- Turns on a lathe turret's shaft: 45° to unlock, then drives the disc round.
- Datum: axis and the cam's lobe tops when locked; distances rearward in mm.
- Bush on the shaft: 44 outside, 40 long.
- Three rollers at 120°: 30 diameter, 15 wide, 10 bore, centred 46 out, 15 back. Unlocking brings the lobes 6 nearer.
- Cam's driving slots: 10.4 wide, 29 out, midway between the lobes, 7 to 19 ahead.
- Thrust race: 60 diameter, from 48 back.
- Pinion: module 1.5, 17 teeth, 78 from the axis, 30 to 56 back.
- Switch: face 63.6 above the axis, 23 back, range 1. It must see steel when locked, at each of eight stations, but not 10° either side.
- Room: 142 diameter, to 54 back.
- Load: 25.5 kN through the rollers; 184 N m at the motor's peak.
- Runs in oil.
- 500 a year.

Rollers, drive gear and driving pins all act on this one piece, so no joint between them can slip. It is turned from 16MnCr5, milled and hobbed, then case-hardened for the teeth and ground in its bores.

- A pinion 78 mm away asks for 2 x 78 / 1.5 - 17 = 87 teeth. They are 20 mm wide and take 184 / 0.065 = 2.8 kN.
- The body is 126 mm across, just inside the teeth's 126.75 mm root circle, so the hob runs out freely.
- Each roller sits in a pocket on a radial pin held at both ends. The outer end has 6 mm of steel: 8.5 kN / 2 over 6 x 10 mm is 71 MPa.
- The front face lies 7 mm behind the lobes, which leaves 1 mm when they come 6 mm nearer.
- Eight flats, 120 mm across, lie 3.6 mm from the switch. The lands between them pass at 0.6 mm, one for each station.
- Three 10 mm holes between the rollers hold the driving pins.

CAD program (build123d, mm):

```python
"""Roller carrier. One piece with the drive gear. A land between two of its flats passes under a switch as the rollers reach the lobes.
Z runs rearward from its front face, which lies 7 behind the brief's datum. A name that ends in _AT is a distance behind the front face of the tool disc."""

from math import acos, cos, degrees, pi, radians, sin, tan
from build123d import *

STATIONS = range(0, 360, 45)
THIRDS = (0, 120, 240)
EDGE, LEAD_IN = 0.5, 25  # seals slide on over cones of 25 degrees
FLIP = Rot(X=180)


def polar(r, angle, about=(0, 0)):
    return about[0] + r * cos(radians(angle)), about[1] + r * sin(radians(angle))


def top(points, z=0):
    """Mouths of holes in a face that looks toward +Z."""
    return [Pos(x, y, z) for x, y in points]


def under(points, z=0):
    return [place * FLIP for place in top(points, z)]


def stepped(*steps, bore=False):
    """The (r, z) line of steps (diameter, z at its end), with its ends and shoulders chamfered.
    A third number is the height of a seal's lead-in, where a shaft's step ends or a bore's begins."""
    way, start, line = -1 if bore else 1, 0, []
    for k, (d, end, *lead) in enumerate(steps):
        first, last = (n in (-1, len(steps)) or way * (d - steps[n][0]) > 3 * EDGE for n in (k - 1, k + 1))
        cone = (lead[0], round(lead[0] / tan(radians(LEAD_IN)), 1)) if lead else (EDGE, EDGE)
        (r0, z0), (r1, z1) = [(EDGE, EDGE), cone][::way]
        line += [(d / 2 - way * r0, start), (d / 2, start + z0)] if first else [(d / 2, start)]
        line += [(d / 2, end - z1), (d / 2 - way * r1, end)] if last else [(d / 2, end)]
        start = end
    return line


ADDENDUM = 2
MESH_AT = 116
SLIDER_AT = MESH_AT - ADDENDUM
CARRIER_AT = 190
SLIDER_L = 39
CAM_AT = SLIDER_AT + SLIDER_L
CAM_L = 30
CAM_R = 46
DOG_R = 29
POCKET_R = 5.5
PIN_D = 10
DOGS = [polar(DOG_R, a + 60) for a in THIRDS]
ROLLER_D = 30
ROLLER_POCKET = (16, 40, 26)
ROLLER_Z, ROLLER_PIN_R = CAM_AT + CAM_L + ROLLER_D / 2 - CARRIER_AT, 30
ROLLER_PIN_SEAT = PIN_D - 0.03  # grips the h6 pin, which nothing else shuts in
CARRIER_D = 126
CARRIER_L = 44
CARRIER_FLAT = 60
THRUST_AT = 231
PINION, WHEEL, LAY_PINION, DRIVE_GEAR, BACKLASH = (1, 17), (1, 85), (1.5, 17), (1.5, 87), 0.08
TIP = {gear: gear[0] * (gear[1] + 2) for gear in (PINION, WHEEL, LAY_PINION, DRIVE_GEAR)}
TOOTHED = {DRIVE_GEAR: (24, CARRIER_L), LAY_PINION: (0, 28), WHEEL: (25, 35), PINION: (0, 12)}  # from, to
CARRIER_BORE = 44
THRUST_SEAT = 59.97
CARRIER_OUT = stepped((CARRIER_D, TOOTHED[DRIVE_GEAR][0]), (TIP[DRIVE_GEAR], CARRIER_L))
CARRIER_IN = stepped((CARRIER_BORE, THRUST_AT - CARRIER_AT), (THRUST_SEAT, CARRIER_L), bore=True)
ROLLER_PIN_HOLES = [Rot(Z=a) * Pos(CARRIER_D / 2, 0, ROLLER_Z) * Rot(Y=90) for a in THIRDS], ROLLER_PIN_SEAT, CARRIER_D / 2 - ROLLER_PIN_R + 1
DOG_HOLES = under(DOGS), PIN_D, 22


def turned(outside, inside=None):
    with BuildPart() as part:
        with BuildSketch(Plane.XZ):
            Polygon(*outside, *reversed(inside or [(0, outside[0][1]), (0, outside[-1][1])]), align=None)
        revolve(axis=Axis.Z)
    return part.part


def drilled(mouths, d, depth, point=140):
    drill = turned([(0, -depth - d / 2 / tan(radians(point / 2))), (d / 2, -depth), (d / 2, 0)], [(0, 0)])
    with Locations(*mouths):
        add(drill, mode=Mode.SUBTRACT)


def cut_spur_teeth(module, teeth):
    """Involute teeth of 20 degrees, one of them on +X."""
    r, pressure = module * teeth / 2, radians(20)
    base, root, tip = r * cos(pressure), r - 1.25 * module, r + 1.1 * module

    def flank(radius, side):
        roll = acos(min(base / radius, 1))
        return polar(radius, side * degrees(pi / 2 / teeth + BACKLASH / 2 / r + tan(roll) - roll - tan(pressure) + pressure))

    low = max(base, r - module)
    with BuildSketch() as gap:
        with BuildLine():
            feet = [(root, flank(root, side)[1] - side * 0.1 * module) for side in (-1, 1)]
            for side in (-1, 1):
                ThreePointArc(flank(low, side), flank(r, side), flank(tip, side))
            Polyline(flank(low, -1), *feet, flank(low, 1))
            Polyline(flank(tip, -1), (tip + module, 0), flank(tip, 1))
        make_face()
    with BuildSketch() as gaps:
        with PolarLocations(0, teeth, 180 / teeth):
            add(gap.sketch)
    extrude(gaps.sketch, TOOTHED[module, teeth][1], dir=(0, 0, 1), mode=Mode.SUBTRACT)


with BuildPart() as part:
    add(turned(CARRIER_OUT, CARRIER_IN))
    cut_spur_teeth(*DRIVE_GEAR)
    with BuildSketch():
        Circle(CARRIER_D)
        RegularPolygon(CARRIER_FLAT, len(STATIONS), major_radius=False, mode=Mode.SUBTRACT)
    extrude(amount=TOOTHED[DRIVE_GEAR][0] - 1, mode=Mode.SUBTRACT)
    with BuildSketch():
        with PolarLocations(CAM_R, 3):
            RectangleRounded(*ROLLER_POCKET[:2], POCKET_R)
    extrude(amount=ROLLER_POCKET[2], mode=Mode.SUBTRACT)
    drilled(*ROLLER_PIN_HOLES, 118)
    drilled(*DOG_HOLES)

result = part.part
```
